- Upper housing of a toy lamp's battery pack; the lamp's post is carried by two plates fixed to it.
- Datum: middle of the underside, y lengthwise, z up.
- Base pins, 4.8 mm, rise at (-16, ±40) and (16, ±8). Grid room: 40 x 88 mm, 32 mm high.
- The plates stand at x = ±16 from z = 8 up, inner faces at x = ±12.1. Their 4.8 mm feet reach down to z = 6.8 at (±16, ±24), with 2.2 mm screws from below.
- Circuit board: 24 x 84.2 mm, top at z = 3.6.
- Cover: 36.5 x 84.5 x 1.2 mm, lies inside the rim from z = 0 up and carries the board. The screws' heads pull its pads against the shell at z = 3.2. Its two tabs, 3.2 mm wide, lie in the -y rim at x = ±10.3.
- Cell: 18.4 x 65 mm, 45 g, axis z = 20.3, middle y = 2. Spring contacts 8 mm wide have their backs at y = -34.5 and 38.5.
- At the -y end: plug 7.7 mm wide, z = 4.1 to 8.3, in a socket on the board, 7.9 mm wide, with its top at z = 8.4 and its mouth at y = -42.85. At the +y end, on the board: USB socket 7.5 x 2.6 at x = -6.4, indicator at 0.9, 4.4 mm knob at 7.3 with its middle at z = 6.5.
- Loads: 38 N lift at the rear plate; a 0.75 m fall.
- 10,000 a year.

Everything loads from below, so the shell is an open-bottomed ABS moulding with 1.5 mm walls. A 23.8 mm wide tower covers the cell, and 7.8 mm high wings carry the plates.

The wings have eight pin holes, more than the base needs, so that the pack fits other builds. Seats 4.9 mm wide locate the plates' feet, and the screws pass through bosses beneath them. The lift thus runs from screw to boss to base pins.

Inside, ribs press the board's edges down and others cup the cell with 0.15 mm of clearance. Two ribs back each spring contact. Two more at each end, at x = ±6, pass beside the contact and stop the cell's rim. They stand 65.5 mm apart, so in a fall they take the blow before the contact is crushed. Ramps on these ribs lead cell and contacts in as the shell closes.

The +y openings are notches in the rim and need no slide. Only the plug's window does.

The model, in FreeCAD:

```python
"""Pack shell."""

import math
import FreeCAD as App
import Part
from FreeCAD import Vector

PITCH = 8
BEAM_W, BEAM_T = 7.4, 7.8
HALF = BEAM_T / 2
HOLE_D = 4.84                                # at its narrowest; draft opens it to 4.9
BORE_D, BORE_T = 6, 0.8
DRAFT = 0.5
WALL = 1.5
RIB = 1
CLEAR_D = 2.4
BOSS_D = 4.8
SPIGOT_L = 1
SPIGOT_PLAY = 0.1
PACK_L, PACK_W, PACK_H, TOWER_W = 87.8, 39.8, 31.8, 23.8
WING_X = 2 * PITCH
PACK_PINS = [(sx * WING_X, sy * y) for sx in (-1, 1) for sy in (-1, 1) for y in (PITCH, 5 * PITCH)]
PACK_SCREW_Y, PACK_SCREW_Z = 3 * PITCH, 2
PACK_SCREWS = [(sx * WING_X, sy * PACK_SCREW_Y) for sx in (-1, 1) for sy in (-1, 1)]
COVER_T = 1.2
TAB_X, TAB_W = 10.3, 3.2                     # the cover's tabs, in notches of the shell's rim
OUTLET_W, OUTLET_H, OUTLET_Z = 10, 5.5, 5.85
CHANNEL_W, CHANNEL_WALL = 8.4, 0.95          # the outlet's socket rises in a channel of the wall, so that its plug stands 1 proud
POWER_T = 1.2
POWER_Z = 2.4
POWER_TOP = POWER_Z + POWER_T
CLAMP_Y = (-30, 0, 30)                       # ribs that hold the board
CELL_D = 18.4
CELL_L = 65
CELL_Y = 2
CELL_Z = 20.3
CRADLE_Y = (-17, 17)
CRADLE_PLAY = 0.15
LEAF_T = 0.3
LEAF_W = 8
LEAF_R = 1.2
LEAF_CROWN = 0.4
LEAF_SLANT = 7.5
LEAF_LEAN = 5
BACKING_X, BACKING_T, BACKING_Z, RAMP_L, RAMP_H = 2.5, 1.2, 12, 2.2, 5  # the shell's ribs behind the contacts
STOP_X, STOP_GAP, STOP_SPAN, STOP_RAMP = 6, 0.5, 65.5, (1, 2)
USB_AT, USB_W, USB_H, CHARGE_LAMP = (-6.4, 40.4), 7.5, 2.6, (0.9, 40.7)
SWITCH_AT = (7.3, 38.4)
SWITCH_W = 5.8
KNOB_W = 4.4
BOTH = (-1, 1)
UP = Vector(0, 0, 1)


def inset(amount):
    """What the draft takes off each side over that height."""
    return abs(amount) * math.tan(math.radians(DRAFT))


def block(width, height, amount):
    """A drafted block on z = 0 that narrows upward or downward."""
    x, y, d = width / 2, height / 2, inset(amount)
    wedge = Part.makeWedge(-x, 0, -y, d - y, d - x, x, abs(amount), y, y - d, x - d)
    wedge.rotate(Vector(0, 0, 0), Vector(1, 0, 0), 90 if amount > 0 else -90)
    return wedge


def rounded_block(width, height, amount, radius):
    """A drafted block with rounded corners on z = 0 that narrows upward or downward."""
    x, y = width / 2 - radius, height / 2 - radius
    centres = [Vector(x, y, 0), Vector(-x, y, 0), Vector(-x, -y, 0), Vector(x, -y, 0)]
    normals = [Vector(1, 0, 0), Vector(0, 1, 0), Vector(-1, 0, 0), Vector(0, -1, 0)]
    lift = Vector(0, 0, amount)
    tip = radius - inset(amount)
    faces, foot, head = [], [], []
    for k in range(4):
        a, b = centres[k], centres[(k + 1) % 4]
        n, m = normals[k], normals[(k + 1) % 4]
        # the corner, then the flat side that follows it
        faces.append(Part.makeLine(a + n * radius, a + n * tip + lift).revolve(a, UP, 90))
        p, q = a + m * radius, b + m * radius
        r, s = b + m * tip + lift, a + m * tip + lift
        faces.append(Part.Face(Part.makePolygon([p, q, r, s, p])))
        foot += [Part.makeCircle(radius, a, UP, 90 * k, 90 * k + 90), Part.makeLine(p, q)]
        head += [Part.makeCircle(tip, a + lift, UP, 90 * k, 90 * k + 90), Part.makeLine(s, r)]
    faces += [Part.Face(Part.Wire(foot)), Part.Face(Part.Wire(head))]
    return Part.makeSolid(Part.makeShell(faces))


def pads(z, width, height, amount, spots=((0, 0),), radius=0):
    """Drafted blocks that narrow away from height z, upward or downward."""
    pad = rounded_block(width, height, amount, radius) if radius else block(width, height, amount)
    return [pad.translated(Vector(x, y, z)) for x, y in spots]


def discs(z, diameter, amount, spots):
    """Drafted round pins that narrow away from height z, upward or downward."""
    r = diameter / 2
    way = Vector(0, 0, math.copysign(1, amount))
    return [Part.makeCone(r, r - inset(amount), abs(amount), Vector(x, y, z), way) for x, y in spots]


def core(diameter, length, z, s):
    """A drafted round core along z, with that diameter at its tip on height z."""
    return Part.makeCone(diameter / 2, diameter / 2 + inset(length), length, Vector(0, 0, z), Vector(0, 0, s))


def pin_hole():
    """The pin hole along z, with a counterbore at each end."""
    cores = []
    for s in BOTH:
        cores.append(core(HOLE_D, HALF, 0, s))
        cores.append(core(BORE_D, BORE_T + 0.1, s * (HALF - BORE_T), s))
    return cores[0].multiFuse(cores[1:]).removeSplitter()


TABS = [(s * TAB_X, -PACK_L / 2) for s in BOTH]
END_NOTCHES = [(USB_AT[0], USB_W + 0.3, USB_H + 0.1), (CHARGE_LAMP[0], 2.4, 1.5), (SWITCH_AT[0], KNOB_W + 0.4, (SWITCH_W + KNOB_W) / 2 + 0.2)]
LEAF_MID = LEAF_R + LEAF_T / 2
LEAF_REACH = 2 * LEAF_MID + LEAF_CROWN + LEAF_SLANT * math.sin(math.radians(LEAF_LEAN)) + LEAF_T / 2
LEAF_Y = [CELL_Y + s * (CELL_L / 2 + LEAF_REACH - 0.03) for s in BOTH]
STOP_Y = [CELL_Y - CELL_L / 2 - STOP_GAP + span for span in (0, STOP_SPAN)]


def pack_room():
    """The hollow of the pack's shell, with the notches in its rim."""
    room = pads(0, PACK_W - 2 * WALL, PACK_L - 2 * WALL, BEAM_T - WALL, radius=HALF - WALL)
    room += pads(0, TOWER_W - 2 * WALL, PACK_L - 2 * WALL, PACK_H - WALL)
    for x, y in TABS:
        room.append(Part.makeBox(TAB_W + 0.3, 6, COVER_T + 0.1, Vector(x - (TAB_W + 0.3) / 2, y - 3, 0)))
    room += pads(0, CHANNEL_W, 4, OUTLET_Z, [(0, CHANNEL_WALL + 2 - PACK_L / 2)])
    for x, width, height in END_NOTCHES:
        room += pads(0, width, 6, POWER_TOP + height, [(x, PACK_L / 2)])
    return room[0].multiFuse(room[1:]).removeSplitter()


def end_ribs(face, s, x, ramp_l, ramp_h):
    """Two ribs from an end wall to a contact's back or the cell's rim; their ramps lead it in as the shell closes."""
    wall, top = s * (PACK_L / 2 - 1), PACK_H - WALL
    ribs = pads(top, BACKING_T, abs(wall - face), BACKING_Z - top, [(k * x, (wall + face) / 2) for k in BOTH])
    corner = Vector(-LEAF_W, face, BACKING_Z)
    profile = Part.makePolygon([corner, corner + Vector(0, s * ramp_l, 0), corner + Vector(0, 0, ramp_h), corner])
    ramp = Part.Face(profile).extrude(Vector(2 * LEAF_W, 0, 0))
    return [rib.cut(ramp) for rib in ribs]


ceiling = BEAM_T - WALL
piece = block(TOWER_W, PACK_L, PACK_H)
piece = piece.makeFillet(0.8, [e for e in piece.Edges if e.CenterOfMass.z > 1])
piece = piece.multiFuse(pads(0, PACK_W, PACK_L, BEAM_T, radius=HALF)).removeSplitter()
piece = piece.cut(pack_room())

# pin holes for the base, and the screws' bosses
piece = piece.multiFuse(discs(ceiling, BEAM_W, -ceiling, PACK_PINS)).removeSplitter()
hole = pin_hole()
piece = piece.cut([hole.translated(Vector(x, y, HALF)) for x, y in PACK_PINS])
bosses = pads(ceiling, BOSS_D + 1.8, BOSS_D + 1.8, PACK_SCREW_Z + COVER_T - ceiling, PACK_SCREWS, 1)
piece = piece.multiFuse(bosses).removeSplitter()
piece = piece.cut(discs(BEAM_T, BOSS_D + SPIGOT_PLAY, -SPIGOT_L, PACK_SCREWS))  # seats of the side plates' feet
piece = piece.cut([Part.makeCylinder(CLEAR_D / 2, BEAM_T, Vector(x, y, 0)) for x, y in PACK_SCREWS])

# ribs on the board, and the upper half of the cell's cradle
ribs = [Part.makeBox(8, RIB, ceiling - POWER_TOP, Vector(s * (TOWER_W / 2 + 2.8) - 4, y - RIB / 2, POWER_TOP))
        for s in BOTH for y in CLAMP_Y]
ribs += pads(PACK_H - WALL, TOWER_W - 2, RIB + 0.1, CELL_Z + 3 - PACK_H + WALL, [(0, y) for y in CRADLE_Y])
piece = piece.multiFuse(ribs).removeSplitter()
piece = piece.cut(Part.makeCylinder(CELL_D / 2 + CRADLE_PLAY, CELL_L, Vector(0, -CELL_L / 2, CELL_Z), Vector(0, 1, 0)))
ribs = []
for s, y, stop in zip(BOTH, LEAF_Y, STOP_Y):
    ribs += end_ribs(y + s * LEAF_T / 2, s, BACKING_X, RAMP_L, RAMP_H)
    ribs += end_ribs(stop, s, STOP_X, *STOP_RAMP)
piece = piece.multiFuse(ribs).removeSplitter()
outlet = Part.makeBox(OUTLET_W, WALL + 1.5, OUTLET_H, Vector(-OUTLET_W / 2, -PACK_L / 2 - 1, OUTLET_Z - OUTLET_H / 2))
piece = piece.cut(outlet)

result = piece.removeSplitter()
Part.show(result)
```
